- Carries the operator's five controls on the front pillar of a machine, and comes off with them for wiring.
- Datum: the centre of the pillar's opening, which is 36 wide and 200 high, in 1.5 mm sheet. The pillar is 120 wide, and has four M3 clinch nuts on 52 x 212 about the same centre.
- Emergency stop, at the top: 22 mm thread, 29 mm bezel, 31 mm head. Its nut is 27 across flats and sits behind.
- Four push buttons below it, from the top start, stop, reset and light: 19 mm threads, 22 mm bezels, nuts 22 across flats.
- A gloved finger must press one button without touching the next.
- Load: 200 N from a hand on the stop.
- Indoors, wiped with solvent now and then.
- One per machine, 150 a year.

A flat plate over the opening is enough: 1.5 mm DC01, laser-cut, powder-coated, 64 x 224 with corners rounded to 3. It laps the pillar by 14 mm at the sides and 12 at the ends. Four M3 screws on 52 x 212 hold it there.

The controls stand in one column at 42 mm pitch, the stop uppermost. That leaves 15.5 mm between the stop's head and the next bezel, and 20 mm between push buttons. All five lie within the opening's 200 mm, and the stop's nut, 31 over its corners, passes the 36 mm width.

Holes are 22.3 and 19.2, a little over the threads.

On a bare plate start could be taken for stop, as the four push buttons are alike, and the emergency stop would lack its yellow ground. So the front is printed on its white powder before the controls go in, in two-part epoxy ink that stands the solvent. A yellow disc 50 across lies round the emergency stop's hole; it shows 9.5 mm wide round the head, and ends 6 mm above the start button's bezel. Each push button's name stands in black 5 mm letters 3 mm below its bezel, where at least 17 mm is free. That leaves 12 mm to the next bezel, so a name is read with the button above it.

Under 200 N the stop's bezel presses 3.5 mm inside the opening's edge. Each side takes 100 N x 3.5 mm on a strip about 30 wide (11 mm³), or some 31 MPa, so the plate needs no folded rim.

CAD program (OpenSCAD, mm):

```openscad
// Button plate.

$fn = 96;

SKIN = 1.5;  // thickness of the plate
BUTTON_PLATE = [64, 224];
BUTTON_PITCH = 42;
BUTTON_SCREWS = [52, 212];
PASS = 3.4;  // clearance hole for M3
eps = 0.01;

BUTTONS = [for (k = [2:-1:-2]) k * BUTTON_PITCH];  // the stop button first

module pad(size, h, r) {
    linear_extrude(h)
        offset(r)
            square([size[0] - 2 * r, size[1] - 2 * r], center = true);
}

module hole(d, at) {
    translate([at[0], at[1], -eps])
        cylinder(d = d, h = SKIN + 2 * eps);
}

// The front, z = SKIN, is printed after coating: a yellow disc 50 across round the emergency stop's hole, and each push button's name below its bezel
difference() {
    pad(BUTTON_PLATE, SKIN, r = 3);
    hole(22.3, [0, BUTTONS[0]]);
    for (k = [1:4])
        hole(19.2, [0, BUTTONS[k]]);
    for (x = [-1, 1], y = [-1, 1])
        hole(PASS, [x * BUTTON_SCREWS[0] / 2, y * BUTTON_SCREWS[1] / 2]);
}
```
